Floor cables plug into a box behind a robot's base. This part is the box's socket panel with its top and bottom. Two end plates and a 3 mm mounting frame, cut to suit, complete it. Positions are from the panel's middle, u left and v up, seen from outside.

- Power socket at (48, −2): cut-out 36 × 88 mm, M4 screws at ±16, ±52 from its middle.
- Two round sockets, 20 mm holes, at (106, −32) and (106, 28).
- M5 earth screw at (14, −60).
- Six press-in standoffs, 4.2 mm holes: (−119, ±43), (−5, ±43), (14, 61), (14, −13). They carry a circuit board and an earth bar that reaches 20 mm in from the panel.
- The frame's screw heads, 9.5 mm across, lie at v = ±86 and u = ±149.
- At most 100 mm deep with the frame, with room for wire loops.
- Watertight to IP67; 1,500 a year.

A single blank with two bends gives panel, top and bottom, so only the ends and the frame need seams. I choose 2 mm mild steel: it welds tight, takes the press-in standoffs, and is coated after welding.

The screw heads limit the outside. At 276 × 156 mm the box stays 3.2 mm from the heads above and below and 6.2 mm from those at the sides.

The folds rise to 85 mm, and the frame makes it 88. Above the earth bar that leaves 68 mm for wire loops. Both bends have an inner radius of 2 mm, equal to the sheet.

Every socket, screw and standoff hole lies in the flat panel and is cut by the laser before bending, so their positions to each other don't depend on the folds.

CAD program (CadQuery, mm):

```python
"""Connector box. The panel lies on z = 0 with its top and bottom folded up; the two sides and the frame are welded on, tight all round."""

import cadquery as cq

CLEAR = {3: 3.4, 4: 4.5, 5: 5.5, 6: 6.6, 8: 9, 10: 11, 12: 13.5, 16: 18}
RESOLVER_BOARD = (124, 96)
RESOLVER_AT = (-62, 0)
STANDOFF_HOLE = 4.2
POWER_SOCKET, SIGNAL_SOCKET, CUSTOMER_SOCKET, SOCKET_HOLE = (48, -2), (106, -32), (106, 28), 20  # on the connector box
EARTH_SCREW = (14, -60)
EARTH_BAR = (8, 84, 10)
EARTH_BAR_AT = (14, 24)
POWER_WINDOW, POWER_SCREWS = (36, 88), [(u, v) for u in (-16, 16) for v in (-52, 52)]  # cut-out of a size 16B housing
CONNECTOR_W = 276
CONNECTOR_H = 156
CONNECTOR_D = 88
CONNECTOR_T = 2
BOX_FRAME_T = 3


def earth_posts(centre=EARTH_BAR_AT):
    return [(centre[0], centre[1] + side * (EARTH_BAR[1] / 2 - 5)) for side in (-1, 1)]


def resolver_posts():
    return [(RESOLVER_AT[0] + a * (RESOLVER_BOARD[0] / 2 - 5), RESOLVER_AT[1] + b * (RESOLVER_BOARD[1] / 2 - 5)) for a in (-1, 1) for b in (-1, 1)]


t, height = CONNECTOR_T, CONNECTOR_D - BOX_FRAME_T

# the inner radius of each bend is the thickness
inside = (
    cq.Workplane("XY", origin=(0, 0, t))
    .box(CONNECTOR_W, CONNECTOR_H - 2 * t, height - t, centered=(True, True, False))
    .edges("|X and <Z")
    .fillet(t)
)
window = (
    cq.Workplane("XY")
    .center(*POWER_SOCKET)
    .rect(*POWER_WINDOW)
    .extrude(t)
    .edges("|Z")
    .fillet(3)
)

box = (
    cq.Workplane("XY")
    .box(CONNECTOR_W, CONNECTOR_H, height, centered=(True, True, False))
    .edges("|X and <Z")
    .fillet(2 * t)
    .cut(inside)
    .cut(window)
)

holes = [
    ([EARTH_SCREW], CLEAR[5]),
    ([SIGNAL_SOCKET, CUSTOMER_SOCKET], SOCKET_HOLE),
    ([(POWER_SOCKET[0] + a, POWER_SOCKET[1] + b) for a, b in POWER_SCREWS], CLEAR[4]),
    (resolver_posts() + earth_posts(), STANDOFF_HOLE),
]
for points, d in holes:
    box = box.cut(cq.Workplane("XY").pushPoints(points).circle(d / 2).extrude(t))

result = box
```
